In a robot's wrist this gear shares an axis with a bevel gear and passes its drive sideways to an idler, with 27 N m at peak, 2,600 rpm, in grease. Taking the end of the bevel gear's hub as datum, the hub below it has an inner spline of 16 teeth, module 1, and ends 35.5 mm down, where a hand can reach it; the idler has 36 teeth of module 2, 56 mm off the axis, from 13 to 29 mm above, and a 15 × 28 × 7 bearing sits in a cover from 31 to 38 mm above. The two gears must act as one shaft, yet come apart for service. Two go into each robot, 1,200 a year.

I make gear and stem in one piece. The distance to the idler gives 2 × 56 / 2 − 36 = 20 teeth, 14 mm wide, so the idler overlaps them by 1 mm on each side. Tooth force is 27 / 0.020 = 1,350 N, about 150 MPa at the root, which asks for case-hardened 16MnCr5.

Below, a 20 mm long spline enters the bevel gear's hub, and a 24 mm shoulder lands on the hub's end. An M6 bolt through the whole stem pulls the two together. Its head sinks 19 mm into the top, so the 15 mm journal for the cover's bearing stays clear. The weakest place is the 13.4 mm neck where the hob runs out. With the 6.6 mm bolt hole through it, it sees about 60 MPa in torsion.

Teeth and spline are hobbed in two passes. Only the spur teeth are hardened, and the journal is ground last.

CAD program (build123d, mm):

```python
"""Stem spur gear. z = 0 is the apex of the bevel (mitre) gear; the end of its hub, from which the brief measures, lies at z = 57."""

import math
from typing import NamedTuple
from build123d import *

Z = Vector(0, 0, 1)
LEAD = 0.5  # lead-in chamfer of small seats; large ones take twice as much
DRILL_POINT = 0.6  # of 118 degrees: its length beside its radius
PORT, SMALL_PORT = 13.157, 9.728  # pipe threads Rp1/4 and Rp1/8, ISO 7-1
PITCH = {3: 0.5, 4: 0.7, 5: 0.8, 6: 1, 8: 1.25, 10: 1.5, 12: 1.75, 16: 2, PORT: 1.337, SMALL_PORT: 0.907}
TAP_DRILL = {3: 2.5, 4: 3.3, 5: 4.2, 6: 5, 8: 6.8, 10: 8.5, 12: 10.2, 16: 14, PORT: 11.8, SMALL_PORT: 8.8}
CLEARANCE = {3: 3.4, 4: 4.5, 5: 5.5, 6: 6.6, 8: 9, 10: 11, 12: 13.5, 16: 17.5}
BEARINGS = {"6902": (15, 28, 7), "6805": (25, 37, 7), "6905": (25, 42, 9), "6808": (40, 52, 7), "6909": (45, 68, 12), "6810": (50, 65, 7), "6812": (60, 78, 10), "6814": (70, 90, 10)}  # ISO 15: bore, outside, width


class Holes(NamedTuple):
    """Like holes: their mouths, the way in, diameter and depth (of the thread, if tapped), a counterbore's diameter and depth, and the middle of the pilot that they clock."""
    spots: tuple
    along: Vector
    d: float
    depth: float
    tapped: bool = False
    through: bool = False
    seat: tuple = None
    pilot: Vector = None


def spot(axis, u, v, level):
    """A point from its two coordinates across an axis and its level along it."""
    return Vector({"X": (level, u, v), "Y": (u, level, v), "Z": (u, v, level)}[axis])


def spots(axis, level, points):
    return tuple(spot(axis, u, v, level) for u, v in points)


def polar(radius, angle, centre=(0, 0)):
    return centre[0] + radius * math.cos(math.radians(angle)), centre[1] + radius * math.sin(math.radians(angle))


WRIST_MODULE = 2
STEM_TEETH = 20
SPUR_FROM = 71
SPUR_TO = 85


class Mitre(NamedTuple):
    """A straight mitre gear with a splined hub; levels are measured from the apex."""
    teeth: int
    face: float
    front: float
    back: float
    shoulder: float
    spacer: float
    end: float
    bearing: str
    rows: int
    spline: int
    splined: float

    def seat_end(self):
        return self.shoulder + self.rows * BEARINGS[self.bearing][2] + self.spacer

    def spline_from(self):
        return self.end - SPLINE_RELIEF - self.splined


BACKLASH, WRIST_BACKLASH, SPLINE_PLAY = 0.1, 0.04, 0.05
SPLINE_LENGTHS = {"roll": 36, "bend": 28, "flange": 20}
SPLINE_RELIEF = 10
SMALL_MITRE = Mitre(teeth=16, face=8, front=21.5, back=30, shoulder=35, spacer=0, end=57, bearing="6905", rows=2, spline=16, splined=SPLINE_LENGTHS["flange"])
STEM_FLOAT = 0.15
SHAFTS = {"roll": (43, 40, 32), "bend": (28, 25, 22.5), "flange": (16, 13, 0)}  # spline's teeth, tube's bore, stub's bore


def plane(axis, level):
    """The sketch plane across an axis; its two coordinates are those of spot()."""
    return {"X": Plane.YZ.offset(level), "Y": Plane.XZ.offset(-level), "Z": Plane.XY.offset(level)}[axis]


def facing(origin, z_dir, x_dir=None, spin=0):
    return Plane(origin=origin, x_dir=x_dir, z_dir=z_dir).location * Rot(0, 0, spin)


def outline(corners):
    """A sketch through corners (u, v), or (u, v, radius) where one is rounded."""
    points = [Vector(c[:2]) for c in corners]
    bends = []
    for before, corner, after, given in zip(points[-1:] + points, points, points[1:] + points, corners):
        if len(given) == 2:
            bends.append([corner])
            continue
        back, on = (before - corner).normalized(), (after - corner).normalized()
        half = math.acos(back.dot(on)) / 2
        run, rise = given[2] / math.tan(half), given[2] / math.sin(half) - given[2]
        bends.append([corner + back * run, corner + (back + on).normalized() * rise, corner + on * run])
    return joined(bends)


def joined(bends):
    """A sketch of corners and three-point arcs, with straight lines from each to the next."""
    edges = []
    for bend, following in zip(bends, bends[1:] + bends):
        if len(bend) == 3:
            edges.append(Edge.make_three_point_arc(*bend))
        if (bend[-1] - following[0]).length > 1e-6:
            edges.append(Edge.make_line(bend[-1], following[0]))
    face = Face(Wire(edges))
    return face if face.normal_at().Z > 0 else -face


def disc(radius, centre=(0, 0)):
    with BuildSketch() as sketch:
        with Locations(centre):
            Circle(radius)
    return sketch.face()


def slab(axis, sketch, start, end, draft=0, edge=0, mode=Mode.ADD):
    """Extrudes a sketch along an axis; it narrows by the draft, and the rim of its far end is rounded by edge."""
    way = spot(axis, 0, 0, math.copysign(1, end - start))
    face = plane(axis, start) * sketch
    with BuildPart() as part:
        extrude(face if face.normal_at().dot(way) > 0 else -face, amount=abs(end - start), taper=draft)
        if edge:
            fillet(part.faces().sort_by(Axis((0, 0, 0), way))[-1].edges(), edge)
    return merged(part.part, mode)


def turn(axis, profile, centre=(0, 0), mode=Mode.ADD):
    """Revolves a profile of (radius, level) corners about an axis through centre."""
    with BuildPart() as part:
        revolve(Plane.XZ * outline(profile), Axis.Z)
    return merged(facing(spot(axis, *centre, 0), spot(axis, 0, 0, 1), spot(axis, *polar(1, 101), 0)) * part.part, mode)


def merged(solid, mode):
    if mode != Mode.PRIVATE:
        add(solid, mode=mode)
    return solid


def drill_depth(holes):
    """How deep the drill's full diameter goes."""
    return holes.depth + 3 * PITCH[holes.d] if holes.tapped and not holes.through else holes.depth


def drill(*patterns):
    """Cuts patterns of holes; blind ones end in the drill's point."""
    tools = []
    for holes in patterns:
        r, core = holes.d / 2, (TAP_DRILL[holes.d] if holes.tapped else holes.d) / 2
        mouth = [(holes.seat[0] / 2, -1), (holes.seat[0] / 2, holes.seat[1]), (r, holes.seat[1])] if holes.seat else [(r, -1)]
        deep = drill_depth(holes)
        foot = [(0, deep)] if holes.through else [(core, holes.depth), (core, deep)] * holes.tapped + [(0, deep + DRILL_POINT * core)]
        tool = turn("Z", [(0, -1), *mouth, (r, holes.depth), *foot], mode=Mode.PRIVATE)
        tools += [facing(at, holes.along) * tool for at in holes.spots]
    add(tools, mode=Mode.SUBTRACT)


class Section(NamedTuple):
    """A turned piece: the (radius, z) corners of its outside and of its bore, both with z rising."""
    outside: list
    inside: list = ()


def stepped(start, *steps, inside=False, lead=LEAD):
    """Corners along steps of (diameter, up to z); each edge that stands out has a lead-in chamfer, but for those of a circlip's groove."""
    way, corners = -1 if inside else 1, []
    lengths = [b[1] - a for a, b in zip([start] + [s[1] for s in steps], steps)]
    for k, (d, end) in enumerate(steps):
        r = d / 2
        for z, other, turn_in in ((start, k - 1, 1), (end, k + 1, -1)):
            free = not 0 <= other < len(steps) or (way * (d - steps[other][0]) > 2 * lead + 0.4 and not is_groove(steps, lengths, other, way))
            corners += [(r - way * lead, z), (r, z + turn_in * lead)][::turn_in] if free and lengths[k] > 3 * lead else [(r, z)]
        start = end
    return corners


def is_groove(steps, lengths, k, way):
    return 0 < k < len(steps) - 1 and lengths[k] < 7 and all(way * (steps[j][0] - steps[k][0]) > 0 for j in (k - 1, k + 1))


def turned(section):
    inside = section.inside or [(0, section.outside[0][1]), (0, section.outside[-1][1])]
    corners = section.outside + inside[::-1]
    turn("Z", [c for c, following in zip(corners, corners[1:] + corners) if c != following])


def half_tooth(module, teeth, radius, backlash):
    """Half the angle of a 20 degree involute tooth at a radius."""
    pitch, pressure = module * teeth / 2, math.radians(20)
    roll = math.acos(min(1, pitch * math.cos(pressure) / radius))
    return math.degrees((math.pi * module / 2 - backlash) / (2 * pitch) + math.tan(pressure) - pressure - math.tan(roll) + roll)


def tip_d(module, teeth):
    return module * (teeth + 2)


class Teeth(NamedTuple):
    module: float
    teeth: int
    start: float
    end: float
    backlash: float = BACKLASH
    shift: float = 0


def toothed(module, teeth, root, tip, thinned):
    """A sketch of involute teeth between two radii; a tooth stands on +x."""
    foot, bends = max(root, module * teeth / 2 * math.cos(math.radians(20))), []
    for k in range(teeth):
        for side in (-1, 1):
            at = lambda r: Vector(polar(r, 360 * k / teeth + side * half_tooth(module, teeth, r, thinned)))
            flank = [[at(r) for r in (tip, foot + 0.4 * (tip - foot), foot)][::side]] + [[at(root)]] * (foot > root)
            bends += flank[::side]
    return joined(bends)


def cut_teeth(gear):
    """Cuts the gaps of a spur gear or of an outer spline."""
    module, teeth, start, end, backlash, shift = gear
    pitch, thinned = module * teeth / 2, backlash - 2 * shift * module * math.tan(math.radians(20))
    root, tip = pitch + (shift - 1.25) * module, pitch + (shift + 1.05) * module
    slab("Z", Face(disc(tip + 1).outer_wire(), [toothed(module, teeth, root, tip, thinned).outer_wire()]), start, end, mode=Mode.SUBTRACT)


def spline(teeth, start, end):
    return Teeth(1, teeth, start, end, SPLINE_PLAY)


STEM_SPUR = Teeth(WRIST_MODULE, STEM_TEETH, SPUR_FROM, SPUR_TO, WRIST_BACKLASH)


def blank(gear):
    return tip_d(gear.module, gear.teeth + 2 * gear.shift), gear.end


def shaft_spline(shaft, shoulder=0):
    return spline(SHAFTS[shaft][0], shoulder - SPLINE_RELIEF - SPLINE_LENGTHS[shaft], shoulder - SPLINE_RELIEF)


STEM_SPLINE = shaft_spline("flange", SMALL_MITRE.end - 4)
COVER_BEARING_AT = SPUR_TO + 3
JOURNAL_END = COVER_BEARING_AT + BEARINGS["6902"][2]
STEM_HOLE = Holes(spots("Z", JOURNAL_END, [(0, 0)]), -Z, CLEARANCE[6], JOURNAL_END - STEM_SPLINE.start, through=True, seat=(11, 19))  # a tie bolt makes one shaft of stem and mitre gear


def stem_spur_section():
    return Section(stepped(STEM_SPLINE.start, blank(STEM_SPLINE), (SMALL_MITRE.spline - 2.6, SMALL_MITRE.end), (24, SPUR_FROM), blank(STEM_SPUR), (19, COVER_BEARING_AT - STEM_FLOAT), (15, JOURNAL_END)))


with BuildPart() as gear:
    turned(stem_spur_section())
    drill(STEM_HOLE)
    cut_teeth(STEM_SPLINE)
    cut_teeth(STEM_SPUR)

result = gear.part
```
